The side of our servo motor gets hot enough to burn a hand, and a label has to say so for the motor's life. The printed field, symbol and text, is 40 x 26 mm, with the long side along the motor.

It goes on the painted aluminium housing. That side is 62 mm wide and slightly crowned across the motor, with a radius of 161.7 mm; along the motor it is straight. The rating plate's carrier ends 93.3 mm behind the mounting face and the housing ends at 174 mm, so the label belongs between those two. Expect up to 100 °C, splashed water and wiping with cleaner. Neighbouring machines pass close by, so it should hardly stand out. One per motor, 12,000 a year.

Heat, water and wiping rule out paper. Self-adhesive polyester film takes 100 °C and cleaners, and a steel-rule die cuts it cheaply at this volume.

The label is 46.5 mm long and 31 mm wide, which leaves a margin of about 3 mm round the printed field. It sits centred 118 mm behind the mounting face, so it runs from 94.8 to 141.3 mm and clears the rating plate's carrier by 1.5 mm.

Across its width the crown falls by 15.5² / (2 x 161.7) = 0.74 mm. Film of 0.2 mm follows that easily and lies flat without lifting at its edges, while a stiff plate would have to be rolled first. The corners are rounded to 2.5 mm, because a sharp corner is where a cloth starts to peel a label.

CAD program (FreeCAD, mm):

```python
"""Warning label, drawn bent as it lies on the housing.

The origin is the middle of its underside, 118 mm behind the mounting face. z runs along the motor, away from that face, and the printed side faces -x.
"""

import FreeCAD as App
import Part
from FreeCAD import Vector

CROWN, LOBE_EDGE, LOBE_HALF = 48.5, 45.5, 31
CROWN_R = (LOBE_HALF**2 + (CROWN - LOBE_EDGE) ** 2) / (2 * (CROWN - LOBE_EDGE))
WARNING_LABEL = (46.5, 31, 2.5)
FILM = 0.2
size = WARNING_LABEL
radius = CROWN_R
thickness = FILM

length, width, corner = size
base = Vector(radius, 0, -(length + 2) / 2)
label = Part.makeCylinder(radius + thickness, length + 2, base)
label = label.cut(Part.makeCylinder(radius, length + 2, base))

outline = Part.makeBox(10, width, length, Vector(-5, -width / 2, -length / 2))
corners = [e for e in outline.Edges if e.BoundBox.XLength > 9]
outline = outline.makeFillet(corner, corners)
label = label.common(outline)

result = label
Part.show(result)
```
